- Closes the back of a servo motor; carries the rear bearing, the angle sensor and two cable sockets.
- Datum: joint with the body; rearward positive. Angles anticlockwise from the right, seen from the front.
- Body: 50 mm square, corners on a 60 circle, 46 H7 bore; M2.5 threads 25.2 mm out at 33, 147, 213 and 327°; 2 mm dowel 25.5 mm out at 123°.
- Bearing 8 × 22 × 7 mm from -0.5 mm, free to slide, with a 1.2 mm spring behind it.
- Sensor: 37 mm flange, 3 mm thick, from 9.5 mm; 16 mm long; turned to adjust, then clamped.
- Sockets on top, side by side: bases 24.6 mm square, M2.5 screws 19.8 mm apart; hoods 26.8 mm wide, axis 26.2 mm above the bases' undersides.
- Cover behind: 49.2 mm square, 3 mm thick, on a 0.5 mm gasket; M3 × 8 screws 25 mm out at 45, 135, 225 and 315°.
- Leads run from the windings up into both sockets.
- Protective earth: a 0.5 mm thick ring terminal inside, on bare metal, under a 0.45 mm lock washer and an M3 × 5 pan-head screw of its own, head 2.4 mm high.
- Live coils end at -3.55 mm, screened at their sides; keep 3 mm behind them. One gap between coils lies at 350°; their ends are rounded by 3 mm toward it.
- Bearing load 31 N; 110 °C; IP64.
- 3,000 a year.

So many pockets in one part call for die-casting in A380, with one slide from above for the two lead wells. Outer faces get 1° of draft and cores 2.5° or more.

The length of 25.6 mm comes from the 24.6 mm socket bases. They stand side by side at 24.8 mm centres, where upright hoods would clash. I mill the roof to slope 4° each way, which spreads the hood axes to 28.4 mm and leaves 1.6 mm between them.

The bearing seat and the sensor's 37 mm seat are turned, so they share an axis with the pilot. Two curved openings through the wall between them pass the leads to 15.8 mm wells. Three ledges beside the sensor take its clamps.

The M2.5 screws run outside the sealed room. Their heads sit 19.5 mm behind the joint, and that long grip keeps the preload when parts settle.

The earth screw's head ends at -0.75 mm, only 2.8 mm behind the coils' ends, so I put it at 350°, over the gap between two coils. The centres of the coil's 3 mm rounding and the head's 1.2 mm rounding lie 1.9 mm apart sideways and 7 mm lengthwise, which leaves √(1.9² + 7²) − 3 − 1.2 = 3.05 mm. A cap screw, with its 3 mm head, would come too close.

The model, in CadQuery:

```python
"""Rear housing. Its origin lies on the motor's axis in the joint face, y rearward and z up.

Stations such as REAR_BEARING_Y count from the motor's mounting face, 68 in front of the joint; rear_y() converts them.
"""

import cadquery as cq
from math import cos, radians, sin, sqrt, tan

LEAD_IN = 0.4
EDGE = 0.3
PITCH = {2.5: 0.45, 3: 0.5, 5: 0.8}
TAP_DRILL = {2.5: 2.05, 3: 2.5}
CLEARANCE = {2.5: 2.9, 3: 3.4}
DRILL_POINT = 140
CLEAT_WASHER, EARTH_WASHER = (2.7, 4.8, 0.45), (3.2, 5.5, 0.45)  # serrated conical washers, as pressed flat
MOUNT_ANGLES = [45 + 90 * k for k in range(4)]
BORE_D = 46
PILOT_D = BORE_D - 0.05  # H7/f7
ORING_GROOVE_D, ORING_GROOVE_W, ORING_LAND = 44.4, 1.4, 0.6
DOWEL_R, DOWEL_ANGLE = 25.5, 123
DOWEL_SLIP_D, DOWEL_SLIP_DEPTH = 2.1, 2.6
OUTSIDE_DRAFT, INSIDE_DRAFT, RECESS_DRAFT = 1, 2.5, 4
CAST_FILLET = 1
REAR_BEARING = (8, 22, 7)  # 608-2Z C3
REAR_BEARING_Y = 67.5
WAVE_GAP = 1.2
BODY = 50
BODY_CORNER_D = 60
BODY_END_Y = 68
LUG_T = 0.5
REAR_END_Y = 93.6
REAR_L = REAR_END_Y - BODY_END_Y
EAVES_Z, ROOF_ANGLE = 29, 4
RIDGE_Z = EAVES_Z + BODY / 2 * tan(radians(ROOF_ANGLE))
REAR_PILOT_L, REAR_PILOT_INSIDE_D = 3, 43
REAR_HUB_D, REAR_RECESS_Y, REAR_BORE_D = 27.6, 73, 16
RESOLVER_Y, CLEAT_Y, ROOM_D, ROOM_FLOOR_Y = 77.5, 80.5, 43, 80
REAR_SCREW_ANGLES = (33, 147, 213, 327)
REAR_SCREW_R = 25.2
REAR_SCREW_Y = 87.5
REAR_CBORE_D = 5
CRESCENT_R, CRESCENT_W, CRESCENT_ARC, CRESCENT_ANGLES = 17.7, 5.2, 24, (55, 125)
WELL_X, WELL_Y, WELL_D, WELL_FLOOR_Z = 11.5, 81, 15.8, 12.5  # lead wells under the receptacles
RIDGE_CORE_D, RIDGE_CORE_Y, RIDGE_CORE_FLOOR_Z = 4.2, 5.8, 24.6  # cored pockets that keep the walls even
CORNER_CORE, CORNER_CORE_R, CORNER_CORE_ANGLES, CORNER_CORE_DEPTH = (7.6, 4.6), 26.2, (228, 312), 15
EARTH_R, EARTH_ANGLE, EARTH_Y, EARTH_PAD_W, EARTH_SCREW_L = 17.5, 350, 70.6, 7, 5
RESOLVER_D = 37
CLEAT_R, CLEAT_ANGLES, CLEAT_SCREW_L = 20.8, (90, 200, 340), 6  # between the lead wells, and clear of the rear screws
CLEAT_T = 1
CLEAT_NOTCH_D = 5
COVER_T = 3
GASKET_T = 0.5
GASKET_SQUEEZE = 0.1
COVER_Y = REAR_END_Y + GASKET_T - GASKET_SQUEEZE
COVER_SCREW_R = 25
COVER_SCREW_L = 8
SWIVEL_Y = BODY_END_Y + REAR_L / 2
BASE_T = 2.2
BASE_HOLES = 19.8
BASE_SCREW_L = 6
BASE_AT = 12.4


def polar(r, angle):
    return r * cos(radians(angle)), r * sin(radians(angle))


def slope(angle):
    return tan(radians(angle))


def across(y=0):
    """The plane across the motor at y, seen from the shaft end."""
    return cq.Workplane("XZ", origin=(0, y, 0))


def half_section(points):
    """A closed outline of (radius, length) points, to be revolved about Y."""
    return cq.Workplane("XY").polyline(points).close()


def upright_section(points):
    """The same, of (radius, height) points, to be revolved about Z."""
    return cq.Workplane("XZ").polyline(points).close()


def tapped_depths(d, engaged):
    """Thread depth and full-diameter drill depth for a screw that goes in so far."""
    thread = round(engaged + 1.5 * PITCH[d] + 0.1, 1)
    return thread, round(thread + 1.5 * PITCH[d] + 0.1, 1)


def blind_hole(d, depth):
    """A drilled hole with its point, going down from the origin."""
    return upright_section([(0, 0), (d / 2, 0), (d / 2, -depth), (0, -depth - d / 2 / slope(DRILL_POINT / 2))]).revolve(360, (0, 0, 0), (0, 1, 0))


def tapped_hole(d, engaged):
    thread, drilled = tapped_depths(d, engaged)
    core = TAP_DRILL[d] / 2
    return upright_section([(0, 0), (d / 2, 0), (d / 2, -thread), (core, -thread), (core, -drilled),
                            (0, -drilled - core / slope(DRILL_POINT / 2))]).revolve(360, (0, 0, 0), (0, 1, 0))


def facing_front(y, r=0, angle=0):
    """A place on a face that looks toward the shaft end; its z points out of that face."""
    x, z = polar(r, angle)
    return cq.Location((x, y, z), (1, 0, 0), 90)


def facing_rear(y, r=0, angle=0):
    x, z = polar(r, angle)
    return cq.Location((x, y, z), (1, 0, 0), -90)


def pad(side, y=SWIVEL_Y):
    """The middle of a receptacle's pad on the roof: side 1 is power, -1 is signal."""
    return cq.Location((0, y, RIDGE_Z), (0, 1, 0), side * ROOF_ANGLE) * cq.Location((side * BASE_AT, 0, 0))


def placed(tool, places):
    """Copies of a tool, one at each place."""
    return cq.Workplane("XY").newObject([tool.val().moved(place) for place in places])


def turned(part, angle):
    """A part turned about the motor's axis, from x toward z."""
    return part.rotate((0, 0, 0), (0, -1, 0), angle)


BASE_CORNERS = [(x * BASE_HOLES / 2, y * BASE_HOLES / 2) for x in (-1, 1) for y in (-1, 1)]
COVER_ENGAGED = REAR_END_Y - (COVER_Y + COVER_T - COVER_SCREW_L)
CLEAT_ENGAGED = CLEAT_SCREW_L - CLEAT_WASHER[2] - CLEAT_T
BASE_ENGAGED = BASE_SCREW_L - BASE_T
EARTH_ENGAGED = EARTH_SCREW_L - EARTH_WASHER[2] - LUG_T


def rear_y(y):
    """A station, measured from the rear housing's joint face."""
    return y - BODY_END_Y


def rear_outline(y=0, inset=0):
    """The rear housing's outline at y: the body's outline below, a low roof above."""
    half, corner = BODY / 2 - inset, BODY_CORNER_D / 2 - inset
    flat = sqrt(corner**2 - half**2)
    eaves = RIDGE_Z - half * slope(ROOF_ANGLE)
    return (
        across(y)
        .moveTo(-half, eaves)
        .lineTo(-half, -flat)
        .threePointArc(polar(corner, 225), (-flat, -half))
        .lineTo(flat, -half)
        .threePointArc(polar(corner, 315), (half, -flat))
        .lineTo(half, eaves)
        .lineTo(0, RIDGE_Z)
        .close()
        .val()
    )


def rear_recess():
    """The cored ring between the rear hub and the pilot, less the earth pad."""
    floor, mouth, hub_end = rear_y(REAR_RECESS_Y), -REAR_PILOT_L - 1, rear_y(REAR_BEARING_Y)
    hub, rim, lean = REAR_HUB_D / 2, REAR_PILOT_INSIDE_D / 2, slope(RECESS_DRAFT)
    recess = (
        half_section([(0, hub_end), (0, mouth), (rim + lean, mouth), (rim - (floor + REAR_PILOT_L) * lean, floor),
                      (hub + (floor - hub_end) * lean, floor), (hub, hub_end)])
        .revolve(360, (0, 0, 0), (0, 1, 0))
        .faces(">Y")
        .edges()
        .fillet(CAST_FILLET)
    )
    height = REAR_RECESS_Y - EARTH_Y + 1
    earth_pad = (
        across(rear_y(EARTH_Y))
        .center(EARTH_R, 0)
        .rect(2 * EARTH_PAD_W, EARTH_PAD_W)
        .workplane(offset=-height)
        .rect(2 * (EARTH_PAD_W + height * lean), EARTH_PAD_W + 2 * height * lean)
        .loft(ruled=True)
    )
    return recess.cut(turned(earth_pad, EARTH_ANGLE))


def crescent_outline(y, width):
    """A slot bent round the motor's axis, with its middle on x."""
    end, inner, outer = CRESCENT_ARC / 2, CRESCENT_R - width / 2, CRESCENT_R + width / 2
    x, z = polar(CRESCENT_R, end)
    dx, dz = polar(width / 2, end + 90)
    return (
        across(y)
        .moveTo(*polar(inner, -end))
        .threePointArc((inner, 0), polar(inner, end))
        .threePointArc((x + dx, z + dz), polar(outer, end))
        .threePointArc((outer, 0), polar(outer, -end))
        .threePointArc((x + dx, -z - dz), polar(inner, -end))
        .close()
        .val()
    )


def crescents():
    """Two openings for the leads through the bearing wall."""
    opening = cq.Workplane(obj=cq.Solid.makeLoft([
        crescent_outline(rear_y(REAR_RECESS_Y - CAST_FILLET - 1), CRESCENT_W),
        crescent_outline(rear_y(RESOLVER_Y + 0.5), CRESCENT_W - 1),
    ], True))
    first, second = CRESCENT_ANGLES
    return turned(opening, first).union(turned(opening, second))


def core_pin(d, depth, over=1):
    """A drafted, blind cored hole, d across at the origin and going down from it."""
    lean = slope(INSIDE_DRAFT)
    return (
        upright_section([(0, -depth), (d / 2 - depth * lean, -depth), (d / 2 + over * lean, over), (0, over)])
        .revolve(360, (0, 0, 0), (0, 1, 0))
        .faces("<Z")
        .edges()
        .fillet(CAST_FILLET)
    )


def wells():
    """The cored wells through the roof."""
    lead_well = core_pin(WELL_D, RIDGE_Z - WELL_FLOOR_Z)
    ridge_core = core_pin(RIDGE_CORE_D, RIDGE_Z - RIDGE_CORE_FLOOR_Z)
    cores = placed(lead_well, [cq.Location((side * WELL_X, rear_y(WELL_Y), RIDGE_Z)) for side in (1, -1)])
    return cores.add(placed(ridge_core, [cq.Location((0, rear_y(SWIVEL_Y) + side * RIDGE_CORE_Y, RIDGE_Z)) for side in (1, -1)]))


def corner_pockets():
    """Cored from the joint face into both lower corners."""
    length, width = CORNER_CORE
    depth = CORNER_CORE_DEPTH + 1
    lean = depth * slope(INSIDE_DRAFT)
    pocket = (
        across(-1)
        .center(CORNER_CORE_R, 0)
        .slot2D(length, width, 90)
        .workplane(offset=-depth)
        .slot2D(length - 2 * lean, width - 2 * lean, 90)
        .loft(ruled=True)
        .faces(">Y")
        .edges()
        .fillet(CAST_FILLET)
    )
    first, second = CORNER_CORE_ANGLES
    return turned(pocket, first).union(turned(pocket, second))


pilot, seat = PILOT_D / 2, REAR_BEARING[1] / 2
hub_end, floor = rear_y(REAR_BEARING_Y), rear_y(REAR_BEARING_Y) + REAR_BEARING[2] + WAVE_GAP
groove, room_floor = -ORING_LAND, rear_y(ROOM_FLOOR_Y)

housing = cq.Workplane(obj=cq.Solid.makeLoft([rear_outline(), rear_outline(REAR_L, REAR_L * slope(OUTSIDE_DRAFT))], True))

# Pilot with its O-ring groove
housing = housing.union(
    half_section([(0, 0), (0, -REAR_PILOT_L), (pilot - LEAD_IN, -REAR_PILOT_L), (pilot, LEAD_IN - REAR_PILOT_L), (pilot, groove - ORING_GROOVE_W),
                  (ORING_GROOVE_D / 2, groove - ORING_GROOVE_W), (ORING_GROOVE_D / 2, groove), (pilot, groove), (pilot, 0)])
    .revolve(360, (0, 0, 0), (0, 1, 0))
)
for core in (rear_recess(), crescents(), wells(), corner_pockets()):
    housing = housing.cut(core)

# Seats of the bearing and the resolver, and the room round it
housing = housing.cut(
    half_section([(0, hub_end), (seat + LEAD_IN, hub_end), (seat, hub_end + LEAD_IN), (seat, floor), (REAR_BORE_D / 2, floor), (REAR_BORE_D / 2, rear_y(RESOLVER_Y)),
                  (RESOLVER_D / 2, rear_y(RESOLVER_Y)), (RESOLVER_D / 2, room_floor - EDGE), (RESOLVER_D / 2 + EDGE, room_floor),
                  (ROOM_D / 2, room_floor), (ROOM_D / 2, REAR_L), (0, REAR_L)])
    .revolve(360, (0, 0, 0), (0, 1, 0))
)

# Rear screws, counterbored from the rear
screws = [polar(REAR_SCREW_R, a) for a in REAR_SCREW_ANGLES]
housing = housing.cut(across().pushPoints(screws).circle(CLEARANCE[2.5] / 2).extrude(-REAR_L))
housing = housing.cut(across(rear_y(REAR_SCREW_Y)).pushPoints(screws).circle(REAR_CBORE_D / 2).extrude(REAR_SCREW_Y - REAR_END_Y))

# Each cleat bridges from a ledge in the room's wall to the resolver's flange, clear of the floor
housing = housing.cut(across(rear_y(CLEAT_Y)).pushPoints([polar(CLEAT_R, a) for a in CLEAT_ANGLES]).circle(CLEAT_NOTCH_D / 2).extrude(-REAR_L))
housing = housing.cut(placed(tapped_hole(2.5, CLEAT_ENGAGED), [facing_rear(rear_y(CLEAT_Y), CLEAT_R, a) for a in CLEAT_ANGLES]))

housing = housing.cut(placed(tapped_hole(3, COVER_ENGAGED), [facing_rear(REAR_L, COVER_SCREW_R, a) for a in MOUNT_ANGLES]))
housing = housing.cut(placed(tapped_hole(2.5, BASE_ENGAGED),
                             [pad(side, rear_y(SWIVEL_Y)) * cq.Location((x, y, 0)) for side in (1, -1) for x, y in BASE_CORNERS]))
housing = housing.cut(placed(tapped_hole(3, EARTH_ENGAGED), [facing_front(rear_y(EARTH_Y), EARTH_R, EARTH_ANGLE)]))
housing = housing.cut(placed(blind_hole(DOWEL_SLIP_D, DOWEL_SLIP_DEPTH), [facing_front(0, DOWEL_R, DOWEL_ANGLE)]))

result = housing
```
